This part joins the waist tube of a walking exoskeleton to the leg, and lets a therapist set the leg's sideways lean. Positions are from the centre of the lean hinge, whose axis runs fore and aft.

- Leg arm: 29.6 mm wide fore and aft, 14 mm thick, ending 19 mm above the axis, with a hole for an M8 screw. It tilts 8° each way to a firm stop, and is clamped.
- Waist tube: its mouth is 34 mm behind and 18 mm inward, and it runs rearward and 40° inward. Inside it is 15 × 45 mm, its middle 4 mm above the hinge. M5 holes on both faces lie 10 and 38 mm from the mouth, 9 mm above and below hinge height.
- M3 studs, 6 mm long: on a face 18 mm inward, 19.5 mm ahead and 12.5 mm behind; on top, 17 mm up, 19.5 mm ahead and 21 mm behind, both 3.5 mm outward; underneath, 17 mm down, 21 mm behind and 14 mm inward.
- Load: 42 N m about the crosswise axis.
- 200 a year, for left and right hips.

The bracket has to be a stiff clamp at one end and a plug for the tube at the other, 40° apart. I mill it from 7075 as one flat shape, 34 mm high. Below hinge height the tube leaves 18.5 mm, so 17 mm each way fits.

The fork is 29.68 mm wide, 0.08 mm over the arm, so the M8 screw closes the cheeks without bending them far. The front cheek is drilled and the rear one threaded. The fork's floor lies 9.46 mm from the axis, where the tilting arm lands at 8°.

The tongue is 14.7 mm thick and enters the tube by 46 mm. Of the 42 N m, 32 N m bend it. Through the two screw holes its section modulus is about 2,100 mm³, which gives 15 MPa.

The shape is the same above and below hinge height, and the M3 threads are cut in both faces. One piece, turned over, serves the other hip.

CAD program (CadQuery, mm):

```python
"""Hip bracket, drawn for the right hip.

The origin is midway between the hips, level with the lean hinge, whose centre is at y = 200.
x runs to the rear, y outward and z up.
"""

from math import cos, radians, sin, tan
import cadquery as cq

HIP_Y = 200  # the hip's fitting hinge, from the middle
FIT_RANGE = 8
BAR_W = 29.6
BAR_Z0 = -8
BAR_Z1 = 6
BAR_MID = (BAR_Z0 + BAR_Z1) / 2
HIP_SEAT = 17
HIP_BOLT = 8
FRAME_W = 20
FRAME_WALL = 2.5
MOUTH_X = 34
MOUTH_Y = 182
FRAME_ANGLE = 40
TONGUE_L, TONGUE_W = 46, FRAME_W - 2 * FRAME_WALL - 0.3
TONGUE_BOLTS = [(x, z) for x in (10, 38) for z in (-9, 9)]
FORK_W, FORK_FRONT, FORK_REAR, FORK_OUT = BAR_W + 0.08, -24, 27, 8
AMP_X = -3.5
AMP_PITCH = 32
AMP_HOLES = (AMP_X - AMP_PITCH / 2, AMP_X + AMP_PITCH / 2)
HOOD_POSTS = [(-19.5, 203.5), (21, 203.5)]
LEAD_CLIP = (21, 186)
TAP_DRILL = {3: 2.5, 4: 3.3, 5: 4.2, 6: 5.0, 8: 6.8}


def fit_face(seat):
    """How far from a fitting hinge's pin the face lies on which its lug stops."""
    return round((BAR_Z1 - BAR_MID) / cos(radians(FIT_RANGE)) + seat * tan(radians(FIT_RANGE)) + 0.005, 2)


def blind_thread(d, face, depth, drilled, spots):
    """A tapped hole from the face; depth and drilled are signed."""
    thread = face.pushPoints(spots).circle(d / 2).extrude(depth)
    drill = face.pushPoints(spots).circle(TAP_DRILL[d] / 2).extrude(drilled)
    return thread.union(drill)


# The frame's open end: x runs into the tube.
MOUTH = cq.Plane(
    origin=(MOUTH_X, MOUTH_Y, 0),
    xDir=(cos(radians(FRAME_ANGLE)), -sin(radians(FRAME_ANGLE)), 0),
    normal=(0, 0, 1),
)
# A plane whose z crosses the tube and whose x runs into it.
THROUGH_MOUTH = cq.Plane(origin=MOUTH.origin, xDir=MOUTH.xDir, normal=MOUTH.yDir * -1)


def bracket_outline():
    """The right hip bracket's (x, y, radius) corners from above; turned over, it is the left one."""

    def at(x, y, r):
        spot = MOUTH.toWorldCoords((x, y))
        return spot.x, spot.y, r

    half, out = TONGUE_W / 2, HIP_Y + FORK_OUT
    root = half / tan(radians(FRAME_ANGLE))
    return [(FORK_FRONT, MOUTH_Y, 2), at(-root, -half, 6), at(TONGUE_L, -half, 3), at(TONGUE_L, half, 3), at(-2, half, 6),
            (FORK_REAR, HIP_Y - 7, 5.5), (FORK_REAR, out, 3), (FORK_FRONT, out, 3)]


STUD_THREAD, STUD_DRILLED = 6.8, 7.6  # for the hex spacers


def make_hip_bracket():
    corners = bracket_outline()
    part = cq.Workplane("XY").polyline([(x, y) for x, y, _ in corners]).close().extrude(HIP_SEAT, both=True)
    for x, y, r in corners:
        part = part.edges("|Z").edges(cq.selectors.NearestToPointSelector((x, y, 0))).fillet(r)

    fork_root = HIP_Y - fit_face(HIP_SEAT)
    fork_depth = HIP_Y + FORK_OUT - fork_root
    part = part.cut(
        cq.Workplane("XY", origin=(0, fork_root + fork_depth / 2, 0)).box(FORK_W, fork_depth, 2 * HIP_SEAT)
    )

    part = part.cut(
        cq.Workplane("YZ", origin=(0, HIP_Y, 0)).circle((HIP_BOLT + 0.3) / 2).extrude(FORK_FRONT)
    )
    part = part.cut(
        cq.Workplane("YZ", origin=(0, HIP_Y, 0)).circle(HIP_BOLT / 2).extrude(FORK_REAR + 2)
    )
    part = part.cut(
        cq.Workplane(THROUGH_MOUTH).pushPoints(TONGUE_BOLTS).circle(5 / 2).extrude(TONGUE_W / 2, both=True)
    )

    inward = cq.Workplane("XZ", origin=(0, MOUTH_Y, 0))
    part = part.cut(blind_thread(3, inward, -STUD_THREAD, -STUD_DRILLED, [(x, 0) for x in AMP_HOLES]))
    for way in (-1, 1):
        face = cq.Workplane("XY", origin=(0, 0, way * HIP_SEAT))
        part = part.cut(
            blind_thread(3, face, -way * STUD_THREAD, -way * STUD_DRILLED, HOOD_POSTS + [LEAD_CLIP])
        )
    return part


result = make_hip_bracket()
```
